This is the left main member of a 145 kg remote-controlled mower's chassis; it runs back from a 50 mm square front member, which it meets at a right-angled corner, and a 6 mm side plate meets its lower face, flush with the outside, from 143 to 491 mm back. Measured from the front end and the lower face, it holds two crosswise pivot sleeves of 20 mm diameter at 101 and 387 mm, 32 mm up; two upright 6 mm lugs with 16 mm wide tangs, 12 mm apart, at 310 mm; and an M5 cover screw in the outer face at 454 mm, 37 mm up. An actuator pushes lengthwise on the lugs' pin, 87 mm up, with 1,500 N in work and 4,000 N static; a motor crosses the rail's line from 520 mm back, and 500 rails a year work outdoors.

The rail has to hold crosswise sleeves and an offset push without twisting, so I take a closed section: 50 × 50 × 2 square tube in S235, matching the front member. It is sawn at 45 degrees in front and square at 491 mm, which leaves 29 mm before the motor.

The sleeves pass through 20.2 mm holes in both side walls. The lugs pass through 6.3 mm slots in both the top and the bottom wall, so their load arrives as a couple 50 mm high and does not bend one 2 mm wall.

The pin stands 62 mm above the tube's centre, so 4,000 N gives 248 N m. The slots leave a section modulus of about 4,580 mm³, and the bending stress is 54 MPa. The push itself adds 12 MPa over the remaining 327 mm², which makes 66 MPa against a yield of 235 MPa. The cover screw gets a 7.2 mm hole, lightly countersunk, for a flush rivet nut.

CAD program (CadQuery, mm):

```python
"""Left side rail. x runs back from the front end, -y is the outside, and z = 0 is the tube's mid-height, 25 mm above its lower face."""

import cadquery as cq

SIDES = (-1, 1)
NUT_HOLE = 7.2
NUT_SINK = 8.2

RAIL, TUBE_WALL, TUBE_R = 50, 2, 3
RAIL_Z = 272
NOSE, RAIL_END = -386, 105
LUG_T = 6
LOW_SCREW_Z, RAIL_SCREW_X = 309, 68
FRONT_PIVOT, REAR_PIVOT_X = (-285, 304), 1
PIVOTS = (FRONT_PIVOT[0], REAR_PIVOT_X)
PIVOT_Z = FRONT_PIVOT[1]
BUSH_D = 20
FORK_X = -76
FORK_GAP = 12
TANG_W = 16
TANG_SLOT = LUG_T + 0.3
FORK_YS = [s * (FORK_GAP + LUG_T) / 2 for s in SIDES]

LENGTH = RAIL_END - NOSE
MID_Z = RAIL_Z + RAIL / 2


def rounded_bar(size, radius):
    """A square bar along x, overlong at the front for the mitre."""
    return (
        cq.Workplane("YZ", origin=(-RAIL, 0, 0))
        .rect(size, size)
        .extrude(LENGTH + RAIL)
        .edges("|X")
        .fillet(radius)
    )


tube = rounded_bar(RAIL, TUBE_R).cut(
    rounded_bar(RAIL - 2 * TUBE_WALL, TUBE_R - TUBE_WALL)
)

# 45 degree mitre at the front end, longest on the outside
mitre = (
    cq.Workplane("XY")
    .polyline([
        (-RAIL / 2, -RAIL),
        (1.5 * RAIL, RAIL),
        (-2 * RAIL, RAIL),
        (-2 * RAIL, -RAIL),
    ])
    .close()
    .extrude(RAIL, both=True)
)

# pivot bushes, through both side walls
bushes = (
    cq.Workplane("XZ")
    .pushPoints([(x - NOSE, PIVOT_Z - MID_Z) for x in PIVOTS])
    .circle((BUSH_D + 0.2) / 2)
    .extrude(RAIL, both=True)
)

# fork tangs, through the top and bottom walls
slots = (
    cq.Workplane("XY")
    .pushPoints([(FORK_X - NOSE, y) for y in FORK_YS])
    .slot2D(TANG_W + TANG_SLOT, TANG_SLOT)
    .extrude(RAIL, both=True)
)

rail = tube.cut(mitre).cut(bushes).cut(slots)

# sunk nut hole in the outside wall
result = (
    rail.copyWorkplane(cq.Workplane("XZ", origin=(0, -RAIL / 2, 0)))
    .pushPoints([(RAIL_SCREW_X - NOSE, LOW_SCREW_Z - MID_Z)])
    .cskHole(NUT_HOLE, NUT_SINK, 90, depth=TUBE_WALL + 1)
)
```
